- Steel sheet for the two middle magnet rows of a six-pole motor rotor; 50 sheets make 25 mm
- Shaft: 24.06 mm seat with a groove 5 mm wide, whose flat floor lies 11.1 mm from the axis
- Magnets: six arc tiles a row, inner radius 26 mm, each spanning 54 degrees, glued on
- In one row, a gap between tiles lies 1.25 degrees to one side of the groove's centre line; in the other row it lies 1.25 degrees to the other side
- These rows pass 5 N m to the shaft at peak, at up to 4,000 rpm
- The sheet returns the flux from each tile to its neighbours
- Low mass is welcome
- Yearly need: 400,000

Two mirrored magnet positions need only one sheet. Its six ribs are set 1.25 degrees round from the tongue, and turning the sheet over gives the other row.

The ribs are 2.5 mm wide and 0.8 mm high. The gap between tiles is 2.7 mm, so each tile is placed within about a quarter of a degree. The bore is 24.02 mm, a 0.04 mm press fit. The tongue backs it up: 5 N m at 11.5 mm radius is 435 N, over about 0.55 by 25 mm of flank, or 32 MPa.

Six 7 mm holes lighten the sheet. They lie under the middle of the poles, where little flux runs. Between the poles, where it crosses to the next tile, the full 14 mm of steel remains.

M400-50A, 0.5 mm thick, is pierced and blanked in a progressive die.

The model, in CadQuery:

```python
"""Rotor lamination."""

import cadquery as cq

CORE_SEAT_D = 24.06
SHEET = 0.5
SLOTS = 36
SLOT_PITCH = 360 / SLOTS
POLES = 6
CORE_D, CORE_BORE, CORE_HOLE, CORE_HOLE_PCD = 52, CORE_SEAT_D - 0.04, 7, 38  # 200 MPa round the bore
CORE_GROOVE_W, CORE_GROOVE_R = 5, 11.1  # a tongue in each sheet clocks it and backs up the fit, with 32 MPa at peak torque
TILE_ROWS = 4
CORE_RIB, CORE_RIB_H = 2.5, 0.8  # ribs on the sheets place each tile within 0.25 degrees
TILE_STEP = SLOT_PITCH / TILE_ROWS  # stepped rows in place of a skewed stack
ROW_TURNS = [(row - (TILE_ROWS - 1) / 2) * TILE_STEP for row in range(TILE_ROWS)]
turn = ROW_TURNS[2]

ribs = (
    cq.Workplane("XY")
    .polarArray(CORE_D / 2, turn + 180 / POLES, 360, POLES)
    .box(2 * CORE_RIB_H, CORE_RIB, SHEET, centered=(True, True, False))
    .edges("|Z")
    .fillet(0.3)
)

tongue = (
    cq.Workplane("XY", origin=(0, CORE_GROOVE_R + 0.1, 0))
    .box(CORE_GROOVE_W - 0.1, 2, SHEET, centered=(True, False, False))
)

lamination = (
    cq.Workplane("XY")
    .circle(CORE_D / 2)
    .circle(CORE_BORE / 2)
    .extrude(SHEET)
    .union(ribs)
    .union(tongue)
    .faces(">Z")
    .workplane(origin=(0, 0, 0))
    .polarArray(CORE_HOLE_PCD / 2, turn, 360, POLES)  # under the poles, where little flux runs
    .hole(CORE_HOLE)
)

result = lamination
```
